Where a robot's cables leave the tube up the middle of its base joint, this piece anchors them, so that the joint's ±170° of turn twists the loop below and never pulls on the plugs above. It sits in a round seat 40 mm across and 10 mm deep at the head of the tube, whose bore below is 30 mm. Through it pass one cable of 8 mm, one of 7, three of 6 and five of 5 mm, all with plugs already fitted, and one plain 4 mm air tube; greasy air surrounds it, and 300 are used a year.

It has to grip eleven lines one by one and still go on after the plugs are fitted. It is a disc of NBR, which stands grease, 10 mm thick to fill the seat. At 40.6 mm it is 0.6 mm over the seat, and each hole is 0.6 mm under its line, so pressing it home tightens everything.

The lines lie in rows that stay inside a 29 mm circle, so they run straight on into the 30 mm bore. A slit 0.8 mm wide leads from each cable's hole to the rim, and the cable is laid in sideways. The 7 mm cable and one 5 mm cable have others in their way, so their slits open into those neighbours' holes. The air tube has no plug and is pushed through a plain hole.

Every hole and slit runs straight through, so a simple compression mould makes it.

CAD program (FreeCAD, mm):

```python
"""Turret grommet."""

import math

import FreeCAD as App
import Part
from FreeCAD import Vector

SQUEEZE = 0.6  # on the diameter of a soft piece in its seat
J1_TUBE_SEAT = 40
GROMMET = 10
LINES = {**{(f"J{k + 1}", "power"): d for k, d in enumerate((8, 8, 7, 6, 6, 6))}, **{(f"J{k + 1}", "encoder"): 5 for k in range(6)}, "air": 4}
LANES = {("J5", "encoder"): (-9, 7), ("J5", "power"): (-3, 7), ("J6", "encoder"): (3, 7), ("J6", "power"): (9, 7),
         ("J4", "encoder"): (-12, 0), "air": (-7, 0), ("J3", "encoder"): (-2, 0), ("J3", "power"): (4.5, 0), ("J4", "power"): (11.5, 0),
         ("J2", "encoder"): (-3.5, -6.5), ("J2", "power"): (4, -8)}
SLIT = 0.8  # the seat squeezes it shut


def grommet(seat, lanes, thickness, slits=()):
    """Too large for its seat and too tight for its cables, it grips each of them. Each cable is laid in from the rim by a slit, or by its neighbour's hole; the air tube has no plug, and is pushed through."""
    blank = Part.makeCylinder((seat + SQUEEZE) / 2, thickness)
    cuts = []
    for line, lane in lanes.items():
        start = Vector(*lane, 0)
        hole = Part.makeCylinder((LINES[line] - SQUEEZE) / 2, thickness)
        if line == "air":
            hole.Placement = App.Placement(start, App.Rotation())
        else:
            end = Vector(*lanes[slits[line]], 0) if line in slits else Vector(*lane, 0).normalize() * seat
            run = end - start
            slit = Part.makeBox(run.Length, SLIT, thickness, Vector(0, -SLIT / 2, 0))
            # the hole turns with its slit, so that the slit takes away the seam of the hole
            place = App.Placement(start, App.Rotation(Vector(0, 0, 1), math.degrees(math.atan2(run.y, run.x))))
            hole.Placement = place
            slit.Placement = place
            cuts.append(slit)
        cuts.append(hole)
    return blank.cut(cuts).removeSplitter()


def turret_grommet():
    return grommet(J1_TUBE_SEAT, LANES, GROMMET, {("J3", part): ("J2", part) for part in ("power", "encoder")})


result = turret_grommet()
Part.show(result)
```
